This tube is the body of a pressure hull that keeps an underwater vehicle's electronics dry at 100 m, where the sea presses with 1 MPa. Measured from its front end, the rear cap seats at 279 mm. Both caps have 160 mm flanges and 138 mm spigots with two 3 mm O-rings, 8.5 and 14.5 mm inside the joint; free, these stand 139.1 mm across. M3 screws on a 147 mm circle reach 12.5 to 13 mm into the tube: four in front, at 20°, 110°, 200° and 290° from port over the top, and six behind, 60° apart, the first at port. They must draw the O-rings in. They also carry the earth of the vehicle's 400 V supply from the rear cap through the tube to the front. Two 15 mm wide saddles, cut to suit the tube up to 152 mm across, carry it at 60.5 and 198.5 mm. A 6 mm peg in the second rises 2 mm into the tube's underside, to stop it sliding. Sixty a year, for sea water.

Between its ends the tube needs little metal. With a 138 mm bore and a 5 mm wall, hoop stress at 1 MPa is 74 / 5 = 15 MPa, far below the yield of 6061-T6. The sea could also buckle the tube, but even a very long one of this section would stand 2 x 69,000 / 0.91 x (5 / 143)³ = 6.5 MPa. At the peg's recess, 6.5 mm wide and 2.3 mm deep, 2.7 mm of wall remains.

The M3 threads wouldn't fit safely in 5 mm, so both ends grow to collars 156 mm across. That leaves 3 mm of metal outside each thread. The threads are 14 mm deep, longer than the screws reach.

Each mouth opens to 140.6 mm and narrows over 6 mm, a slope of about 12°. The free O-ring enters without touching and is squeezed gradually, with the screws already engaged. The seals come to rest beyond the slope, on the plain bore.

The tube is turned and bored from both ends of a thick tube, and anodised against sea water. The M3 threads are masked, as the oxide would insulate them and break the earth; their screws go in with conductive jointing paste.

The model, in CadQuery:

```python
"""Hull tube. Its front end is at z = 0 and its rear end at z = -279; x points to port, y up."""

import math
import cadquery as cq

UP = (0, 0, 1)
DOWN = (0, 0, -1)
PITCH = {2: 0.4, 2.5: 0.45, 3: 0.5, 4: 0.7, 5: 0.8, 6: 1, 8: 1, 10: 1}
SADDLE_X = (-48.5, 89.5)
PEG_RECESS = (6.5, 2.3)
HULL_FRONT = -109
HULL_REAR = 170
HULL_L = HULL_REAR - HULL_FRONT
HULL_R = 74
COLLAR_R = 78
COLLAR_CHAMFER = 0.5
FRONT_COLLAR = 36
REAR_COLLAR = 20
HULL_BORE_R = 69
HULL_LEAD_IN = (1.3, 6)
HULL_PCD = 147
CAP_SCREWS = (110, 20, 200, 290)
REAR_SCREWS = range(0, 360, 60)


def turned(profile):
    """Revolves corners (r, z) about z."""
    return cq.Workplane("XZ").polyline(profile).close().revolve(360, (0, 0), (0, 1))


def polar(r, angle):
    return r * math.cos(math.radians(angle)), r * math.sin(math.radians(angle))


def ring(pcd, angles):
    return [polar(pcd / 2, a) for a in angles]


def tapped(at, way, points, d, depth, run_out=3):
    """Cutters for blind threads, drilled so many pitches deeper, at points of the face that looks along way."""
    drill = d - PITCH[d]
    drill_depth = depth + run_out * PITCH[d]
    cutter = turned([(0, 0), (d / 2, 0), (d / 2, -depth), (drill / 2, -depth),
                     (drill / 2, -drill_depth), (0, -drill_depth - 0.3 * drill)]).val()
    face = cq.Workplane(cq.Plane(origin=at, xDir=(1, 0, 0), normal=way))
    return face.pushPoints(points).eachpoint(lambda loc: cutter.moved(loc), useLocalCoordinates=True)


COLLAR_SLOPE = COLLAR_R - HULL_R
HULL_MOUTH_R = HULL_BORE_R + HULL_LEAD_IN[0]
HULL_PROFILE = [(HULL_BORE_R, HULL_LEAD_IN[1] - HULL_L), (HULL_MOUTH_R, -HULL_L),
                (COLLAR_R - COLLAR_CHAMFER, -HULL_L), (COLLAR_R, COLLAR_CHAMFER - HULL_L), (COLLAR_R, REAR_COLLAR - HULL_L),
                (HULL_R, REAR_COLLAR + COLLAR_SLOPE - HULL_L), (HULL_R, -FRONT_COLLAR - COLLAR_SLOPE), (COLLAR_R, -FRONT_COLLAR),
                (COLLAR_R, -COLLAR_CHAMFER), (COLLAR_R - COLLAR_CHAMFER, 0), (HULL_MOUTH_R, 0), (HULL_BORE_R, -HULL_LEAD_IN[1])]
HULL_THREAD = 14  # the caps' screws reach 12.5 to 13, and so take hold 1.5 or more before the first O-ring meets the lead-in
PEG_SEAT = (0, -HULL_R, HULL_FRONT - SADDLE_X[1])

peg_recess = cq.Workplane("XZ", origin=PEG_SEAT).circle(PEG_RECESS[0] / 2).extrude(-PEG_RECESS[1])

tube = (
    turned(HULL_PROFILE)
    .cut(tapped((0, 0, 0), UP, ring(HULL_PCD, CAP_SCREWS), 3, HULL_THREAD))
    .cut(tapped((0, 0, -HULL_L), DOWN, ring(HULL_PCD, REAR_SCREWS), 3, HULL_THREAD))
    .cut(peg_recess)
)

result = tube
```
